Five air tubes end in one plug, and this is the part that fingers hold. Datum: the rear face of the plug's plate, at its centre.

- The plate is 66 × 13 mm and 3 mm thick. One end is round; the other has corners of 1.5 mm radius.
- Five 7 mm tubes leave it backward at x = 0, ±10 and ±20 mm, on barbs 8 mm long.
- Two bosses of 5.2 mm stand back 19 mm at x = ±28 and take 2.2 mm tapping screws from behind.
- The part slides along the tubes during assembly and is screwed on last.
- Users with one good hand pull the plug out with about 29 N. Tubes get tugged too, and their barbs shouldn't take all of it.

The part has to enclose the barbs, hold the tubes and give fingers a grip, so a deep cup is meant to do it all. It is moulded in ABS and parted at the lip round its rear end, with 1° of draft.

The cup is 24 mm long. The plate drops into its mouth with 0.2 to 0.25 mm all round and 0.2 mm behind, so the screws pull the bosses firmly onto the 2 mm floor and the plate doesn't bind. The mouth follows the plate's one round end, so the two fit only one way.

The tube holes are 6.8 mm. They pinch the 7 mm tubes and take part of a tug before it reaches the barbs. A 0.8 mm lead-in on the outside helps the tubes enter. The screw holes are 2.7 mm.

Thirteen ribs at 4 mm pitch run along each broad side. They lie in the direction in which the mould opens, so they need no slides. But that is also the direction of the pull, so with ribs alone only friction would keep the fingers from slipping off: at a coefficient of 0.4, 29 N takes a pinch of 29 / (2 × 0.4) = 36 N, and damp fingers need more. So a lip 2.5 mm thick runs along the rear edge of both broad sides for the fingers to pull on. They lie on the ribs, so it stands 2 mm above those, which is 2.7 mm above the sides. It goes round the ends too, where the mould's ejectors can push on it. The mould parts at the lip, so the outside and its ribs taper toward the rim, still without slides. That leaves 1.3 mm of wall round the plate at the rim.

The part in CadQuery (millimetres):

```python
"""Plug grip."""

import cadquery as cq

DRAFT = 1
PORT_PITCH = 10
PLATE_W, PLATE_H, PLATE_T, PLATE_PLAY = 66, 13, 3, 0.2
GRIP_L, GRIP_WALL, GRIP_LEDGE = 24, 2, 0.6
GRIP_LIP, GRIP_LIP_T = 2.7, 2.5  # the fingers pull on a lip round its rear end, 2 above the ribs; the mould parts there
GRIP_HOLE, GRIP_LEAD = 6.8, 0.8  # its holes pinch the tubes, as their relief; they lead in from outside
RIB_R, RIB_PITCH, RIBS = 0.8, 4, 13
SCREW_XS, SCREW_HOLE = (-28, 28), 2.7
BOSS_L = GRIP_L - PLATE_T - GRIP_WALL
DIGITS = {
    "little": ((-46, 15.5, 216), [(-12.5, 8, -72), (-19.5, 9.5, -54), (-26.5, 11, -46), (-26.5, 11, -46)]),
    "ring": ((-32.5, -16.5, 244.5), [(-2.5, 4, -27), (-6.5, 6, -25), (-12.5, 9, -22), (-12.5, 9, -22)]),
    "middle": ((-4.5, -25, 252), [(5, -3, -11), (2, 3, -9), (-2.5, 9, 0), (-2.5, 9, 0)]),
    "index": ((21.5, -26, 248.5), [(9, -4, -6), (12, 0, 0), (14, 6, 10), (14, 6, 10)]),
    "thumb": ((82, -2, 217.5), [(11, -8, 54), (9, -18, 50), (9, -18, 50)]),
}
PORTS = {digit: (n - 2) * PORT_PITCH for n, digit in enumerate(DIGITS)}


def key_outline(grow):
    """The plug's section: one end is round."""
    return (
        cq.Sketch()
        .rect(PLATE_W + 2 * grow, PLATE_H + 2 * grow)
        .vertices("<X")
        .fillet(PLATE_H / 2 + grow - 0.2)
        .reset()
        .vertices(">X")
        .fillet(1.5 + grow)
        .reset()
    )


def grip_room():
    room = cq.Workplane("XY").placeSketch(key_outline(-GRIP_LEDGE)).extrude(-BOSS_L, taper=DRAFT)
    plate = (
        cq.Workplane("XY", origin=(0, 0, PLATE_T))
        .placeSketch(key_outline(PLATE_PLAY + 0.05))
        .extrude(-PLATE_T - PLATE_PLAY, taper=DRAFT)
    )
    holes = (
        cq.Workplane("XY")
        .pushPoints([(x, 0) for x in PORTS.values()])
        .circle(GRIP_HOLE / 2)
        .pushPoints([(x, 0) for x in SCREW_XS])
        .circle(SCREW_HOLE / 2)
        .extrude(PLATE_T - GRIP_L)
    )
    return room.union(plate).union(holes)


rear = cq.Workplane("XY", origin=(0, 0, PLATE_T - GRIP_L))

part = (
    rear.placeSketch(key_outline(GRIP_WALL + GRIP_LIP))
    .extrude(GRIP_LIP_T)
    .faces("<Z")
    .edges()
    .fillet(1.5)
    .faces(">Z")
    .edges()
    .fillet(0.5)
)

# The outside tapers from the lip toward the rim
part = part.union(
    cq.Workplane("XY", origin=(0, 0, PLATE_T - GRIP_L))
    .placeSketch(key_outline(GRIP_WALL))
    .extrude(GRIP_L, taper=DRAFT)
)

# they start inside the lip
rib = cq.Solid.makeCone(RIB_R, RIB_R * 0.7, GRIP_L - 3, pnt=cq.Vector(0, 0, GRIP_LIP_T / 2))
for side in (-1, 1):
    ribs = (
        cq.Workplane("XY", origin=(2, side * (PLATE_H / 2 + GRIP_WALL - 0.1), PLATE_T - GRIP_L))
        .transformed(rotate=(side * DRAFT, 0, 0))
        .rarray(RIB_PITCH, 1, RIBS, 1)
        .eachpoint(lambda loc: rib.moved(loc), True)
    )
    part = part.union(ribs)

part = part.cut(grip_room())

lead = cq.Solid.makeCone(GRIP_HOLE / 2 + GRIP_LEAD, GRIP_HOLE / 2, GRIP_LEAD)
part = part.cut(
    cq.Workplane("XY", origin=(0, 0, PLATE_T - GRIP_L))
    .pushPoints([(x, 0) for x in PORTS.values()])
    .eachpoint(lambda loc: lead.moved(loc), True)
)

result = part
```
